A diver pulls this key out of a pool robot to stop its propellers. While it is in place, its magnet holds a reed switch closed.
- Socket: 16 mm bore, 12 mm deep, upright; flat rim 32 mm across, on a body that widens to 36 mm within 2 mm below it. A 2 mm vent enters the bore from the side, 2 mm above its floor. The switch's tip lies 0.5 mm below the bore's floor.
- Magnet: 8 mm across, 4 mm thick, to sit within 3 mm of the switch.
- The magnet must leave with the key every time, even if its fixing fails.
- It stays in place while the robot moves, yet comes out straight with one pull, by gloved fingers or a cord of about 3 mm.
- It must not jam if pulled askew.
- Chlorinated water; easily seen. One a year.

The magnet decides the shape. If it were fitted from below, it could drop out and keep the switch closed. So it goes in from above, down a blind 8.1 mm bore, and rests on the key's own 1.5 mm floor. The stem is 11.5 mm long and stops 0.5 mm above the socket's floor, which puts the magnet 2.5 mm from the switch.

One O-ring of 2 mm cord, squeezed 20% in the 16 mm bore, holds the key by friction. The socket's vent lets water in and out below the ring, so no suction adds to the pull. The land round it is only 4.4 mm long and has 0.7 mm of play, with a thinner neck above and below, so the key can tilt without jamming.

The 44 mm head overhangs the 36 mm socket by 4 mm for gloved fingers. An eye on the axis, with a 5 mm cross hole, lets the cord pull straight. I turn it from red PVC, which resists pool water and can be solvent-cemented. A plug of the same PVC, 8 mm across and 21 mm long, is cemented in over the magnet and ends 0.5 mm below the cross hole.

CAD program (OpenSCAD, mm):

```openscad
/* Stop key. Its magnet holds the reed switch shut; an O-ring keeps it in the socket. The land is too short to cock in the bore, and the lanyard pulls on the axis.
The magnet goes in from above and lies on the key's own floor, so it always leaves with the key.
Z runs up from the head's underside, which lies on the socket's rim, 12 mm above the bore's floor. */

$fn = 96;
eps = 0.01;

GROOVE_W = 2.8;  // for a 2 mm O-ring, from the bore that it seals on
GROOVE_DEPTH = 1.6;
STOP_BORE = 16;
KEY_D = 44;
KEY_H = 12;
KEY_STEM_L = 11.5;
KEY_RING_AT = 4.6;
MAGNET = [8, 4];
KEY_FLOOR = 1.5;
MAGNET_AT = KEY_FLOOR - KEY_STEM_L;
KEY_LAND = [15.3, 4.4];
KEY_NECK = 13;
KEY_EYE = [14, 12, 5];

land = KEY_LAND[0];
length = KEY_LAND[1];
eye_d = KEY_EYE[0];
eye_h = KEY_EYE[1];
groove = STOP_BORE - 2 * GROOVE_DEPTH;
top = KEY_H + eye_h;

// Half of the land and its groove, as (diameter, z) from the middle of the O-ring
half = [[KEY_NECK, length / 2], [land, length / 2], [land, GROOVE_W / 2], [groove, GROOVE_W / 2]];
stem = [
    for (p = half) [p[0] / 2, p[1] - KEY_RING_AT],
    for (i = [len(half) - 1 : -1 : 0]) [half[i][0] / 2, -half[i][1] - KEY_RING_AT]
];

// Quarter round about a centre, starting at an angle and turning by +90 or -90
function quarter(centre, r, start, turn) =
    let (n = $fn / 4)
    [for (i = [0 : n]) centre + r * [cos(start + turn * i / n), sin(start + turn * i / n)]];

// Half the section of the key
module section() {
    polygon(concat(
        [[0, top]],
        quarter([eye_d / 2 - 2, top - 2], 2, 90, -90),
        quarter([eye_d / 2 + 1, KEY_H + 1], 1, 180, 90),
        quarter([KEY_D / 2 - 5, KEY_H - 5], 5, 90, -90),
        quarter([KEY_D / 2 - 1, 1], 1, 0, -90),
        [[KEY_NECK / 2, 0]],
        stem,
        [[KEY_NECK / 2 - 1, -KEY_STEM_L], [0, -KEY_STEM_L]]
    ));
}

module key() {
    difference() {
        rotate_extrude() section();

        // Magnet's bore
        translate([0, 0, MAGNET_AT])
            cylinder(d = MAGNET[0] + 0.1, h = top - MAGNET_AT + eps);

        // Lanyard's eye
        translate([0, 0, KEY_H + eye_h / 2])
            rotate([0, 90, 0])
                cylinder(d = KEY_EYE[2], h = eye_d + 2 * eps, center = true);
    }
}

key();
```
